This block joins a peristaltic pump to its bulkhead. It carries the rotor's rear bearing and the hinge of the jaw below.

- Datum: rotor axis at the bulkhead's front face; x forward, y right, z up.
- Bulkhead: 8 mm plate with a 22 mm bore, which the motor's pilot enters by 2 mm from behind.
- Coupling: 19 mm thick, x = 5 to 30; its screw is tightened from above after mounting.
- Bearing: 8 x 16 x 5 mm, front face at x = 97, 58 N upward.
- Jaw: 47 mm wide, floor z = -21 to -12. From x = 81 its 3 mm side walls rise to z = 27.7. It swings down about 5 mm screws at x = 8, z = -16.5, which carry 36 N.
- Pump top: lies on z = 30, x = 51 to 97, 67 mm wide.
- Tube-loading arm: turns at x = 98; needs a 3 mm stop pin 12 mm above the axis and a 4 mm ball catch at y = -8, z = 13.
- Jaw sensor, 8 x 8 x 28 mm, just above the jaw's floor.
- 300 a year.

Motor and rotor shafts must line up without adjustment. A 22 mm spigot, 3 mm long, therefore enters the same bulkhead bore as the motor's pilot, and the bearing seat is bored on its axis. The seat is 15.99 mm, for a light press.

The block is 97 x 67 x 51 mm, milled from aluminium because so many faces and holes refer to that one axis. A bay 46 x 44 mm runs right through its height. It takes the coupling and leaves its screw open to a key from above, as the pump top starts farther forward.

In front, two slots let the jaw's walls rise. Between them stands a nose 25 mm wide, with 4.5 mm of metal beside the bearing; it also holds the stop pin and ball catch. The pump top is screwed to the nose and behind the slots. Slot corners of 5.5 mm let a 10 mm cutter reach through.

A channel 48 mm wide under the block clears the jaw's floor by 0.5 mm. The hinge screws turn in 5.1 mm holes in its sides, and a pocket above it houses the sensor.

CAD program (build123d, mm):

```python
"""Rear block. The origin is on the rotor's axis, 146 mm in front of the bulkhead's front face: x here is the brief's x less 146."""

from build123d import *

RUN = 0.05
PRESS = 0.02
LOOSE = 0.3
CATCH_D = 4
CATCH_L = 5
BULKHEAD_X = 70
PILOT_D = 22
PUMP_X = 216
PUMP_BACK = BULKHEAD_X - PUMP_X
CHEEK_X = -66
BAY = 49
PUMP_BOTTOM = -21
SEAT_Z = 30
REAR_HALF = 33.5
JAW_HALF = 23.5
JAW_FLOOR = -12
GAP = 0.5
MOUNT_HOLES = [(y, z) for y in (-28, 28) for z in (-4, 23)]
TOP_REAR_HOLES = [(-88, -24), (-88, 24), (-58, -7), (-58, 7)]
REAR_DOWELS = [(-78, -27), (-78, 27)]
DOWEL_SEAT = 5.5
SPIGOT_L = 3
HINGE = (PUMP_BACK + 8, -16.5)
HINGE_D = 5
COUPLING_BAY = (PUMP_BACK + 4, -96, 22)
JAW_SENSOR, SENSOR_ROOF = (-68, JAW_FLOOR + 4.7), -3
BEARING_D = 16
BEARING_W = 5
BEARING_BACK = 13
BEARING_SEAT = BEARING_D - 0.01  # N7
LOADER_HALF = 48
STOP_R = 12
LOADER_CATCH = (-8, 13)
CATCH_SEAT = CATCH_L - (BAY - LOADER_HALF - LOOSE)
SENSOR_HOLES = (14, 24)
PITCH = {2.5: 0.45, 3: 0.5, 4: 0.7, 5: 0.8, 6: 1}
CLEAR = {2.5: 2.9, 3: 3.4, 4: 4.5}
CUT = Mode.SUBTRACT
UP, DOWN = (Align.CENTER, Align.CENTER, Align.MIN), (Align.CENTER, Align.CENTER, Align.MAX)
WAY = {"+X": (1, 0, 0), "-X": (-1, 0, 0), "+Y": (0, 1, 0), "-Y": (0, -1, 0), "+Z": (0, 0, 1), "-Z": (0, 0, -1)}


def on(face, level, points=((0, 0),)):
    """Places on a face that looks that way; points give the other two coordinates in x, y, z order."""
    k = "XYZ".index(face[1])
    return [Plane((*p[:k], level, *p[k:]), (0, 1, 0) if k == 0 else (1, 0, 0), WAY[face]).location for p in points]


def at(face, level, point=(0, 0)):
    return on(face, level, [point])[0]


def span(a0, a1, b0, b1, r=0, mode=Mode.ADD):
    """A rectangle between limits, in the open sketch."""
    with Locations(((a0 + a1) / 2, (b0 + b1) / 2)):
        if r:
            RectangleRounded(abs(a1 - a0), abs(b1 - b0), r, mode=mode)
        else:
            Rectangle(abs(a1 - a0), abs(b1 - b0), mode=mode)


def holes(places, d, depth):
    with Locations(*places):
        Cylinder(d / 2, depth, align=DOWN, mode=CUT)


def tapped(places, d, depth):
    """Blind threads, with the tap drill two pitches deeper."""
    holes(places, d, depth)
    holes(places, d - PITCH[d], depth + 2 * PITCH[d])


def reamed(places, d, depth, fit=-PRESS):
    """Blind seats for dowels."""
    holes(places, d + fit, depth)
    holes(places, d - 0.2, depth + 0.5)


JAW_SENSOR_HOLES = [(JAW_SENSOR[0] - a, JAW_SENSOR[1]) for a in SENSOR_HOLES]

slot = JAW_HALF + GAP
with BuildPart() as p:
    with BuildSketch(Plane.XY.offset(PUMP_BOTTOM)):
        span(PUMP_BACK, -BAY, -REAR_HALF, REAR_HALF, 2)
        span(*COUPLING_BAY[:2], -COUPLING_BAY[2], COUPLING_BAY[2], 5.5, CUT)
        for s in (-1, 1):  # the jaw's walls enter between nose and cheeks
            span(CHEEK_X - 5, 0, s * 12.5, s * slot, 5.5, CUT)
    extrude(amount=SEAT_Z - PUMP_BOTTOM)
    with BuildSketch(Plane.YZ):
        span(-slot, slot, PUMP_BOTTOM, JAW_FLOOR + GAP)
    extrude(amount=PUMP_BACK, mode=CUT)
    with BuildSketch(Plane.XY.offset(SENSOR_ROOF)):  # room for the jaw sensor
        span(COUPLING_BAY[1] - 12, CHEEK_X + 6, 13, COUPLING_BAY[2], 3.5)
    extrude(amount=JAW_FLOOR, mode=CUT)
    with Locations(at("-X", PUMP_BACK)):
        Cylinder(PILOT_D / 2, SPIGOT_L, align=UP)
    holes(on("-X", PUMP_BACK - SPIGOT_L), 12, SPIGOT_L + 5)
    holes(on("+X", -BAY), BEARING_BACK, -BAY - COUPLING_BAY[1])
    holes(on("+X", -BAY), BEARING_SEAT, BEARING_W)
    reamed(on("+X", -BAY, [(0, STOP_R)]), 3, 8)
    holes([at("-Y", -REAR_HALF, HINGE), at("+Y", REAR_HALF, HINGE)], HINGE_D + 2 * RUN, 10)
    holes(on("+Y", REAR_HALF, JAW_SENSOR_HOLES), CLEAR[3], 12)
    reamed(on("+X", -BAY, [LOADER_CATCH]), CATCH_D, CATCH_SEAT)
    reamed(on("+Z", SEAT_Z, REAR_DOWELS), 3, DOWEL_SEAT)
    tapped(on("-X", PUMP_BACK, MOUNT_HOLES), 4, 10)
    tapped(on("+Z", SEAT_Z, TOP_REAR_HOLES), 4, 10)

result = p.part
```
